On a single track section, something under the camera dolly has to meet a fixed barrier and end the run. Design the piece that carries the bumper. The bought bumper is 30 mm across and 40 long, with an M8 stud 16 mm long; its axis is horizontal, along the travel, 144.5 mm below the chassis's underside.

The chassis is 10 mm plate with two countersunk M6 holes, 8 mm to either side of the bumper's axis. Between chassis and bumper lies the floor of the electronics tray, 1.5 mm aluminium, from 126.5 to 128 mm down; it can have an opening to suit you. Nothing may reach lower than 162 mm, where the dolly's feet stand.

Worst case is 77 kg arriving at 0.5 m/s; take 3 kN on the bumper. Indoor use, 120 a year.

The bumper sits 144.5 mm below its only fixing, so 3 kN would put 434 N m on two screws in one line. The tray's floor can take most of that. I let the piece pass through a close slot, 20.8 mm along the travel and 32 across, and lean on the slot's edge: the floor then carries up to 3 × 144.5 / 127 = 3.4 kN, and about 0.4 kN of shear is left at the chassis.

The screws do feel a moment first, because the bar must bend 0.4 mm before it touches the slot's edge. That takes about 0.67 kN on the bumper, or 97 N m at the chassis: 48 MPa in the bar, and, with the screws 10 mm from its edge, 4.8 kN on each. An M6 screw of class 8.8 is tightened to about 9 kN, so the joint holds.

The load now acts just 17 mm below the bar's support. With a section 20 mm along the travel and 30 across, the bending stress there is 3,000 × 17 / 2,000 = 26 MPa, low for 6061-T6.

That makes it a plain piece of flat bar, sawn 159.5 mm long and anodised. Two M6 threads, 17 mm deep, enter the top. One M8 thread goes right through the 20 mm thickness, so the 16 mm stud engages over its full length. The lower end is level with the bumper's underside.

CAD program (CadQuery, mm):

```python
"""Striker. Hangs from the chassis, leans on the tray's floor, and carries a bumper below it"""

import cadquery as cq

SIDES = (-1, 1)
PITCH = {3: 0.5, 4: 0.7, 5: 0.8, 6: 1, 8: 1.25, 10: 1.5}
SHEET = 1.5
DECK_Z = 218
CHASSIS_T = 10
CHASSIS_Z = DECK_Z - SHEET - CHASSIS_T
LEG_Z = 47
STRIKER_T = 20
STRIKER_W = 30
BUMPER_Z = 62
STRIKER_SCREW_XY = [(0, s * 8) for s in SIDES]


def tap(body, points, m, depth, spare=3):
    """A blind tapped hole, drilled some pitches deeper than its thread."""
    thread = cq.Workplane("XY").pushPoints(points).circle(m / 2).extrude(-depth)
    core = (
        cq.Workplane("XY")
        .pushPoints(points)
        .circle((m - PITCH[m]) / 2)
        .extrude(-(depth + spare * PITCH[m]))
    )
    return body.cut(thread).cut(core)


striker = cq.Workplane("XY").rect(STRIKER_T, STRIKER_W).extrude(LEG_Z - CHASSIS_Z)
striker = tap(striker, STRIKER_SCREW_XY, 6, 17)
striker = striker.cut(
    cq.Workplane("YZ", origin=(0, 0, BUMPER_Z - CHASSIS_Z))
    .circle(8 / 2)
    .extrude(STRIKER_T / 2, both=True)
)

result = striker
```
